Cables run along both sides of a warehouse robot, just inboard of the drive wheels. Design the rail they are tied to. One shape must serve both sides; for the left it is turned over. 1,000 a year.

Axes for the right side: x from the centre line, y from the wheel axle toward the rear, z from the base plate's top.

- Two posts stand at x = 352, y = −395 and 172. Their tops are at z = 140, with M5 threads. A 4 mm cross rail lies on top at the front post.
- The cables follow x = 330. They are tied at y = −330, −240, −150, −60, 60, 160, 260 and 385.
- The wheel's inner face is at x = 345, for 75 mm either side of the axle. A lifting frame moves inboard of x = 311. A suspension arm rises to z = 137.

A fitter may pull with 20 N at the rear end. On the left the cables have a braided cover, but the 48 V leads to two motor drivers leave it at y = −60 and −150 and cross the rail's outer edge without one.

Wheel and lifting frame leave 34 mm between them, so the rail is a flat strip 24 mm wide on x = 330. That gives 3 mm to the wheel and 7 to the frame. It is laser cut from 4 mm S235 and zinc plated.

The posts stand further out than the wheel's face. Two ears, 20 mm long, reach out to them and carry the 5.5 mm holes. They lie well away from the wheel.

The strip runs from y = −407 to 400, past the last tie. Lying on the posts, its underside is at z = 140, 3 mm above the arm.

At each tie a round notch of 4 mm radius in both edges keeps the tie from sliding. The strip is 16 mm wide there. A pull of 20 N at the end bends the rail most at the rear post, and the notch at y = 160 lies right beside it: 20 × 228 / (16 × 4²/6) = 107 MPa, and 109 at most with the edges chamfered, under half the yield of 235.

The edges of both faces have a 0.5 mm chamfer for the cables. With only one face chamfered, that face would point down on the left, and there the cables would lie on the sharp edges of the other. The braid protects the bundle, but not the two 48 V leads that leave it and cross the outer edge.

The part in CadQuery (millimetres):

```python
"""Side rail, as it lies on the right. The origin is at x = 330, y = 0, z = 140 in the brief's axes."""

import cadquery as cq

CLEARANCE = {3: 3.4, 4: 4.5, 5: 5.5, 6: 6.6, 8: 9, 10: 11}  # ISO 273, medium
RAIL_X = 330
RAIL_W = 24
RAIL_T = 4
RAIL_POST_X = 352
RAIL_POST_YS = (-395, 172)
RAIL_END = 400
RAIL_EDGE = 0.5  # a chamfer deburrs both faces' edges: the cables lie on one face on the right side, and on the other on the left
SIDES = (-1, 1)

RAIL_TIES = (-330, -240, -150, -60, 60, 160, 260, 385)

start, ear = RAIL_POST_YS[0] - RAIL_W / 2, RAIL_POST_X - RAIL_X

ears = (
    cq.Workplane("XY")
    .pushPoints([(ear / 2 + 3, y) for y in RAIL_POST_YS])
    .box(ear + 14, 20, RAIL_T, centered=(True, True, False))
    .edges("|Z")
    .fillet(4)
)

rail = (
    cq.Workplane("XY")
    .pushPoints([(0, (start + RAIL_END) / 2)])
    .box(RAIL_W, RAIL_END - start, RAIL_T, centered=(True, True, False))
    .edges("|Z")
    .fillet(4)
    .union(ears)
)

# waists keep the cable ties in place
rail = (
    rail.pushPoints([(s * RAIL_W / 2, y) for s in SIDES for y in RAIL_TIES])
    .circle(4)
    .cutBlind(RAIL_T)
)

rail = rail.faces("<Z or >Z").edges().chamfer(RAIL_EDGE)

result = (
    rail.pushPoints([(ear, y) for y in RAIL_POST_YS])
    .circle(CLEARANCE[5] / 2)
    .cutBlind(RAIL_T)
)
```
